A welding robot's upright linear module is open along its front, and spatter would ruin the screw and rails inside. This part covers the opening while the slider runs past.

Lengths count from the fixed bearing, heights from the module's back.

- Upper bearing housing: from -83 to 0, top face at 67.5 high, M4 threads at -36 and -6, 10 mm either side of the middle.
- Lower bearing block: from 669 to 683.5, same height, M4 threads at 676.5, ±10 mm.
- Both are 94.8 mm wide.
- The slider reaches round the cover. Its channel is 108 mm wide with its floor at 61 high, and a plate crosses it at 76.
- The module body ends at 684. Its side walls are 52 high.
- The motor plate stands across the upper end at -83, up to 73 high.
- From 664.5 on, the lower end stands in an opening of the carriage plate, whose edge faces the cover at 73 high.
- The welding table lies to one side of the module. On that side the slider's sensor flag and its screws reach 78 mm from the middle.
- Nothing may support the cover in between.
- 60 a year.

Between its two supports the cover spans 669 mm and must keep clear of a moving slider. A flat strip 2.5 mm thick would flex too easily. Lips along both edges, reaching 4.5 mm below the underside, make the section about three times as stiff (430 against 135 mm⁴).

Lips on a constant section are a job for extrusion: 6063, sawn to 766.5 mm, drilled with six 4.5 mm holes and anodised. The upper end stops 0.5 mm short of the motor plate: at 767 mm it would touch the plate, and the holes give only 0.25 mm of play. The width of 104 mm leaves 2 mm to each side of the slider's channel, and the lips end 2 mm above its floor. Inside, they pass the bearing blocks with 2.1 mm to spare. The M4 button heads end at about 72 high, under the crossing plate. The lower two clear the edge of the carriage opening by only 0.8 mm, so the taller cap heads would not fit there. No key reaches them in the opening: the cover goes on before the column is set in the carriage, and comes off only with the column lifted out.

The slits beside the cover stay open for the slider, so it stops spatter from the front but not fine dust. Nor does it stop spatter from the table: on that side 11 mm lie open between body wall and lip, in view of the arc. The slider's sides run through that slit, so the cover cannot close it. A sheet steel guard, which the model still lacks, is asked of the designer of the module's body, and must be fixed to the body there before the robot welds: from the motor plate down to 630 and from 50 to 74 high, at least 80 mm from the middle to clear the sensor flag. The flag hangs between guard and body wall down to 22 high, so the guard's feet must pass beneath it and be screwed to the body's side below 20 high, clear of the two limit sensors, their leads and the grease hole at 539.

The part in OpenSCAD (millimetres):

```openscad
// Z module cover.

$fn = 96;

CLEAR_4 = 4.5;
OVERRUN = 2;  // from the end of the stroke to the limit sensor
BRAKING = 3;  // from there, at full speed, to rest before the buffer
HOUSING_L = 83;
IDLE_L = 15;
BLOCK_TOP = 67.5;
CAP_T = 5;
BUFFER_SHORT = 15;
BUFFER_LONG = 25;
COVER_W = 104;
COVER_T = 2.5;
COVER_LIP = 63;
COVER_BOLT_Y = 10;
COVER_BOLTS_X = [-36, -6];
COVER_GAP = 0.5;  // to the motor plate; the holes give 0.25 of play
SLIDER_L = 124;
SLIDER_ENDS = [CAP_T - SLIDER_L / 2, SLIDER_L / 2];  // short at the bearing cap, which the guide blocks pass
SLIDER_HOME = BUFFER_SHORT + BRAKING + OVERRUN - SLIDER_ENDS[0];
STROKE = 500;
SPAN = SLIDER_HOME + STROKE + OVERRUN + BRAKING + BUFFER_LONG + SLIDER_ENDS[1];  // from the fixed bearing to the floating one
eps = 0.01;

module cover_section() {
    out = COVER_W / 2;
    top = BLOCK_TOP + COVER_T;
    half = [
        [out - 2 * COVER_T + 1, BLOCK_TOP],
        [out - COVER_T, BLOCK_TOP - 1.5],
        [out - COVER_T, COVER_LIP],
        [out, COVER_LIP],
        [out, top - 3],
        [out - 3, top]
    ];
    polygon(concat(half, [for (i = [len(half) - 1 : -1 : 0]) [-half[i][0], half[i][1]]]));
}

module cover_bolts(xs) {
    for (x = xs, side = [-1, 1])
        translate([x, side * COVER_BOLT_Y, BLOCK_TOP - eps])
            cylinder(d = CLEAR_4, h = COVER_T + 2 * eps);
}

module cover() {
    difference() {
        translate([COVER_GAP - HOUSING_L, 0, 0])
            rotate([90, 0, 90])
                linear_extrude(height = HOUSING_L - COVER_GAP + SPAN + IDLE_L)
                    cover_section();
        cover_bolts(concat(COVER_BOLTS_X, [SPAN + IDLE_L / 2]));
    }
}

cover();
```
